This wheel turns a monochromator's grating: 27.5 degrees in 2 s, and 4 degrees for each turn of the worm.

Measure from the shaft's axis and the end face of its bearing. Only the bearing's inner ring, 10.6 mm across, may be touched. The shaft is 7.98 mm in diameter, ends 12.9 mm from that face and has a flat 3.5 mm from its axis. The greased steel worm is single-start, right-handed, module 0.8, 20 degrees, 14 mm pitch diameter. Its axis lies 43.06 mm from the shaft's and 9.9 mm from the face.

Seen from the bearing, with the worm at -90 degrees and the shaft's flat facing 0 degrees, the wheel carries:
- a 6 mm stop pin at radius 26, -27 degrees, caught 28 mm above the wheel; a stalled drive gives 3 N m
- a 4 mm spring post at radius 22, 72 degrees
- a light passage at radius 31, 90 degrees, for a sensor with an 8 mm gap, centred 9.9 mm from the face and closed beyond radius 38.

We need 600 a year.

Four degrees a turn from a single-start worm means 90 teeth. I turn the blank from phosphor bronze, which runs well on greased steel, and hob it. The teeth lean 3.3 degrees to match the worm and run straight across, so the wheel needn't be centred under it exactly.

The rim is 6 mm thick and 73.7 mm across, which leaves 1 mm either side in the sensor's gap and 1.1 mm beyond the tips. A 1.5 mm hole passes the sensor's light.

The stop pin loads its hole hardest. It takes 3,000/26 = 115 N, 31 mm from mid-thickness, so the edge pressure is about 115/(6 x 6) + 6 x 115 x 31/(6 x 6²) = 102 MPa. Pin and post press into holes reamed 0.03 mm under size.

An 18 mm hub takes an M3 set screw onto the shaft's flat. Its nose, 10.4 mm across and 0.9 high, meets only the bearing's inner ring.

The model, in CadQuery:

```python
"""Worm wheel. A helical wheel; the greased worm locks it, and a spring keeps one flank in contact.

z = 0 is at the shaft's end, 12.9 mm from the bearing's face, and z rises toward the bearing.
"""

import math
import cadquery as cq

BOTH = (-1, 1)
TIGHT = 0.03  # a pressed pin's hole is reamed so much under size


def polar(r, angle, x=0):
    return x + r * math.cos(math.radians(angle)), r * math.sin(math.radians(angle))


BOX_BACK = -33
BOSS_Z = -52
JOURNAL = 8
BEARING_LIP = 1.1
MODULE = 0.8
TEETH = 90
WHEEL_T = 6
WORM_D = 14
LEAD = math.pi * MODULE
HELIX = math.degrees(math.atan(MODULE / WORM_D))
WHEEL_D = MODULE * TEETH / math.cos(math.radians(HELIX))
MOTOR_UP = 30
WHEEL_Z = BOX_BACK - MOTOR_UP
STOP_R = 26
STOP_AT = -27
STOP_D = 6
HOOK_R = 22
HOOK_AT = 72
HOME_R = 31

SHAFT_END = WHEEL_Z - WHEEL_T / 2
WHEEL_L = BOSS_Z - BEARING_LIP - SHAFT_END
WHEEL_POST, WHEEL_STOP, BACKLASH = polar(HOOK_R, HOOK_AT), polar(STOP_R, STOP_AT), 0.1
WHEEL_HOLES = [(WHEEL_POST, 4 - TIGHT), (WHEEL_STOP, STOP_D - TIGHT), ((0, HOME_R), 1.5)]

r, pressure = WHEEL_D / 2, math.radians(20)
involute = lambda a: math.tan(a) - a
half = lambda q: math.degrees((LEAD / 2 - BACKLASH) / WHEEL_D + involute(pressure) - involute(math.acos(r * math.cos(pressure) / q)))
radii, twist = (r - 1.25 * MODULE, r, r + MODULE), math.degrees(WHEEL_T * math.tan(math.radians(HELIX)) / r)


def section(z, turn):
    """The toothed outline at height z, turned about the axis."""
    flanks = [[polar(q, turn + k * 360 / TEETH + s * half(q)) for q in radii[::-s]] for k in range(TEETH) for s in BOTH]
    outline = cq.Workplane("XY", origin=(0, 0, z)).moveTo(*flanks[-1][2])
    for start, middle, end in flanks:
        outline = outline.lineTo(*start).threePointArc(middle, end)
    return outline.close().val()


teeth = cq.Solid.makeLoft([section(0, -twist / 2), section(WHEEL_T, twist / 2)], True)
hub = cq.Workplane("XY", origin=(0, 0, WHEEL_T)).circle(9).extrude(WHEEL_L - 0.9 - WHEEL_T)
shoulder = cq.Workplane("XY", origin=(0, 0, WHEEL_L - 0.9)).circle(5.2).extrude(0.9)
wheel = cq.Workplane(obj=teeth).union(hub.union(shoulder))

wheel = wheel.cut(cq.Workplane("XY").circle(JOURNAL / 2).extrude(WHEEL_L))
wheel = wheel.cut(cq.Workplane("YZ", origin=(3, 0, WHEEL_T + 3)).circle(3 / 2).extrude(6.5))
for place, d in WHEEL_HOLES:
    wheel = wheel.cut(cq.Workplane("XY").moveTo(*place).circle(d / 2).extrude(WHEEL_T + 0.5))

result = wheel
```
